Two of these cheeks, with a cross block welded between them, form the pawl that locks a sliding tray to a notched bar. A pull rod lifts it. Sizes in mm are from the pivot's axis, forward and up.
- Pivot: a fixed bush, 15.7 in diameter and 10 long.
- Cross block: 20 long and 15 high, centred 42 ahead and 1 below. Released, it must clear the bar's top, 2 up.
- The rod's ball joint has an M6 stud, 6 ahead and 23 up, and draws it 9.3 rearward.
- The pawl works under a folded bearer. One leg, from 17.5 to 20.5 ahead, ends 15 up; the other is 43.5 behind. The roof between them is 38 up.
- Frame members pass 22 below.
- Locking load: 1.35 kN a cheek, along the travel.
- Spray and grit; 2,000 a year.

This is a bell crank. The rod's 9.3 mm at a 23 mm arm turns it 22.5 degrees, which raises the block's rear lower edge to 2.4 mm above the bar.

The outline follows what it must miss. The eye stands up between the bearer's legs. The arm then dips to 4 mm above the axis to pass under the front leg, and still clears it when raised. Only beyond the leg does it rise again, to 11.5 mm, so that the weld has cheek all round the block. The lower edge, 15 mm below the axis, clears the frame by 7 mm.

Laser-cut S355, 8 mm thick, gives the M6 stud more than a diameter of thread, and leaves 2 mm of end float on the bush. The pivot hole is reamed to 16 mm for 0.3 mm of play, with at least 7 mm of steel round it. Both cheeks have the tapped eye, so one piece serves both sides. They are zinc plated after welding.

The part in OpenSCAD (millimetres):

```openscad
/*
Pawl. One of two cheeks, a bell crank about its pivot: the rod pulls the eye back, and the arm lifts the tooth.
*/

$fn = 96;

LATCH_T = 8;
LEG_HOLE_Z = 65;
LOCK_BAR_H = 44;
PIVOT_Y = 1208;
PIVOT_Z = LOCK_BAR_H - 2;  // level with the notch's flank, so that the load doesn't lift the tooth
PIVOT_D = 16;
PAWL_HUB = 15;
TOOTH_Y = 1250;
TOOTH_W = 20;
TOOTH_H = 15;
TOOTH_ENGAGE = 10.5;
TOOTH_Z = LOCK_BAR_H - TOOTH_ENGAGE + TOOTH_H / 2;
EYE = [6, LEG_HOLE_Z - PIVOT_Z];
ROD_D = 6;

function point(c) = [c[0], c[1]];
function unit(v) = v / norm(v);

// The arc that rounds corner p between its neighbours a and b.
function corner_arc(a, p, b, radius) =
    let (
        d1 = unit(p - a),
        d2 = unit(b - p),
        turn = atan2(cross(d1, d2), d1 * d2),
        side = sign(turn),
        centre = p - d1 * radius * tan(abs(turn) / 2) + side * radius * [-d1[1], d1[0]],
        start = atan2(d1[1], d1[0]) - side * 90,
        steps = ceil($fn * abs(turn) / 360)
    )
    [for (i = [0:steps])
        let (angle = start + turn * i / steps)
        centre + radius * [cos(angle), sin(angle)]];

// A polygon from [u, v, corner radius].
module rounded(corners) {
    n = len(corners);
    polygon([
        for (i = [0:n - 1])
            each corner_arc(point(corners[(i + n - 1) % n]), point(corners[i]),
                            point(corners[(i + 1) % n]), corners[i][2])
    ]);
}

tip = TOOTH_Y + TOOTH_W / 2 + 6 - PIVOT_Y;
top = TOOTH_Z + TOOTH_H / 2 + 5 - PIVOT_Z;
eye_y = EYE[0];
eye_z = EYE[1];

rotate([90, 0, 90])
    translate([0, 0, -LATCH_T])
        linear_extrude(height = LATCH_T)
            difference() {
                rounded([
                    [-PAWL_HUB, -PAWL_HUB, 14],
                    [tip, -PAWL_HUB, 5],
                    [tip, top, 5],
                    [31, top, 4],
                    [24, 4, 4],
                    [eye_y + 8, 4, 4],
                    [eye_y + 8, eye_z + 8, 7],
                    [eye_y - 8, eye_z + 8, 7],
                    [-PAWL_HUB, 5, 15]
                ]);
                circle(d = PIVOT_D);
                translate(EYE)
                    circle(d = ROD_D);  // M6
            }
```
